The coil of a 24 V motor brake needs a former: 1,240 turns of 0.17 mm enamelled wire that give off 6.5 W, in a motor that runs at about 90 °C inside. It is bonded into a ring-shaped room in an iron body, between radii of 10.4 and 18 mm and 11 mm deep from the pole face. A radial slot 4 mm wide, as deep as the room, leads from it to the rim at 24.5 mm. Two supply wires leave through that slot, and a pull on them mustn't reach the fine winding. The former must stay below the pole face. 20,000 a year.

The former insulates a warm coil from iron, so I mould it in flame-retardant PBT with 30 % glass. Two slides form the winding room.

It fills the iron room closely: 10.5 mm inner and 17.8 mm outer radius, and 10.5 mm long, which leaves it 0.5 mm below the pole face. The bore opens by 0.15 mm in radius along its length for draft. Walls are about 0.9 mm, as every tenth more would cost turns, and the flanges thicken by 0.2 mm toward the tube.

The winding room is 8.3 mm wide at a tube radius of 11.55 mm. Filled to 17.3 mm it has 48 mm², and 1,240 turns at 0.19 mm over the enamel need 45 mm².

A lug 3.6 mm wide reaches out to 21.2 mm in the iron's slot, level with the flange at the room's floor. Both supply wires are bonded to it, so a pull ends there. It also takes the mould's gate.

The part in OpenSCAD (millimetres):

```openscad
// Brake bobbin. Its end toward the pole face is z = 0, 0.5 mm below that face;
// +Z runs into the iron, to the room's floor at z = 10.5.

$fn = 96;

BOBBIN_IN = 10.5;
BOBBIN_OUT = 17.8;
BOBBIN_L = 10.5;
BOBBIN_WALL = 0.9;
BOBBIN_LUG = [21.2, 3.6];
LUG_ROUND = 0.5;

BOBBIN_TUBE = BOBBIN_IN + 0.15 + BOBBIN_WALL;
BOBBIN_ROOM = [
    [BOBBIN_OUT, BOBBIN_WALL],
    [BOBBIN_TUBE, BOBBIN_WALL + 0.2],
    [BOBBIN_TUBE, BOBBIN_L - BOBBIN_WALL - 0.2],
    [BOBBIN_OUT, BOBBIN_L - BOBBIN_WALL]
];

// lies in the body's slot; both wires are bonded to it, so that no pull reaches the winding
module lug() {
    reach = BOBBIN_LUG[0];
    width = BOBBIN_LUG[1];
    translate([0, 0, BOBBIN_L - BOBBIN_WALL])
        linear_extrude(BOBBIN_WALL)
            hull() {
                translate([BOBBIN_OUT - 1, -width / 2])
                    square([1, width]);
                for (side = [-1, 1])
                    translate([reach - LUG_ROUND, side * (width / 2 - LUG_ROUND)])
                        circle(LUG_ROUND);
            }
}

module bobbin() {
    rotate_extrude()
        polygon(concat(
            [[BOBBIN_IN + 0.15, 0], [BOBBIN_OUT, 0]],
            BOBBIN_ROOM,
            [[BOBBIN_OUT, BOBBIN_L], [BOBBIN_IN, BOBBIN_L]]
        ));
    lug();
}

bobbin();
```
